At the lower end of a breaker pole, this part takes 16 A from an installer's wire, up to 7.9 mm across, or a 5 x 1.5 mm comb pin, and passes it to the trip coil. An M5 screw presses on its front with about 2,500 N while a steel cage, 9 mm wide inside, pulls the wire against its back; a shutter closes the cage 3.9 mm below the screw's axis. Above that axis it passes a slot of 8.4 x 1.3 mm in a case wall between 4.7 and 5.9 mm, and a case rib lies at 10.65 mm; between wall and rib the coil's 1.6 mm lead comes down in front, 5.15 mm to one side of the middle, to be welded on, and no pull on the wire may reach that weld, in any of the 1.5 million made a year.

Wire and coil lead don't lie in one line: the lead comes down 5.15 mm to the side. So the plate is a flat T, 8 mm wide in the clamp and 12 mm wide above the wall, where it takes the lead's full width along more than 4 mm.

The wide part is also the anchor. Its shoulders can't pass the 8.4 mm slot and the rib lies just above, so the case takes a pull on the wire and the weld doesn't.

- **Section:** 8 x 1.2 mm is 9.6 mm², or 16 / 9.6 = 1.7 A/mm², which hardly warms copper.
- **Grip:** three grooves, 0.5 mm wide and 0.2 mm deep, are coined across the back, and their edges bite the wire.
- **End:** it stops 3.7 mm below the screw, 0.2 mm short of the shutter. Corners are rounded to 0.5 mm.

It is blanked from copper strip without a bend, the quickest form at this number, and silver plated so that the joint with the wire stays low in resistance.

The model, in build123d:

```python
"""Terminal plate.

X runs forward, Y up and Z to the left from the plate's middle. The screw's axis lies at Y = -36.7, the plate's back at X = 24.
"""

from contextlib import contextmanager
from build123d import *

RIB = 1.2
DRAFT = 0.5
SEAT_PLAY = 0.05
PARTITION = 30.8
SCREW_Y = 36.7
MOUTH_X = (16, 24)
SERRATION_L, SERRATION_W, SERRATION_H, SERRATIONS_Y = 6, 0.5, 0.2, [SCREW_Y + 2.4 * k for k in (-1, 0, 1)]
PLATE_X = MOUTH_X[1]
PLATE_T = 1.2
PLATE_W = 8
PLATE_END = 40.4
WIDE = 12
YOKE_BOTTOM = -24.8
CUT = Mode.SUBTRACT


@contextmanager
def layer(start, end, mode=Mode.ADD, taper=DRAFT, plane=Plane.XY):
    """A sketch at start, extruded to end; it narrows on the way by the draft."""
    with BuildSketch(plane.offset(start), mode=Mode.PRIVATE) as outline:
        yield outline
    way = plane.z_dir * (end - start)
    solids = [Solid.extrude(face, way) for face in outline.sketch.faces()]
    if taper:
        root = Plane(plane.offset(start).origin, z_dir=way)
        solids = [s.draft(s.faces() - s.faces().filter_by(plane), root, taper) for s in solids]
    add(solids, mode=mode)


def span(x0, y0, x1, y1, mode=Mode.ADD):
    with Locations(((x0 + x1) / 2, (y0 + y1) / 2)):
        Rectangle(abs(x1 - x0), abs(y1 - y0), mode=mode)


def serrations(end):
    """Grooves coined across a terminal plate bite the wire; its edges meet the shut cage's corners, so no strand escapes"""
    with layer(PLATE_X, PLATE_X + SERRATION_H, CUT, 0, Plane.YZ), Locations(*[(end * y, 0) for y in SERRATIONS_Y]):
        Rectangle(SERRATION_W, SERRATION_L)


formed = True

top = YOKE_BOTTOM - RIB - 2 * SEAT_PLAY
with BuildPart() as plate:
    with layer(PLATE_X, PLATE_X + PLATE_T, taper=0, plane=Plane.YZ) as blank:
        span(top, -WIDE / 2, 2 * SEAT_PLAY - PARTITION, WIDE / 2)
        span(top, -PLATE_W / 2, -PLATE_END, PLATE_W / 2)
        fillet(blank.vertices(), 0.5)
    if formed:
        serrations(-1)

result = plate.part
```
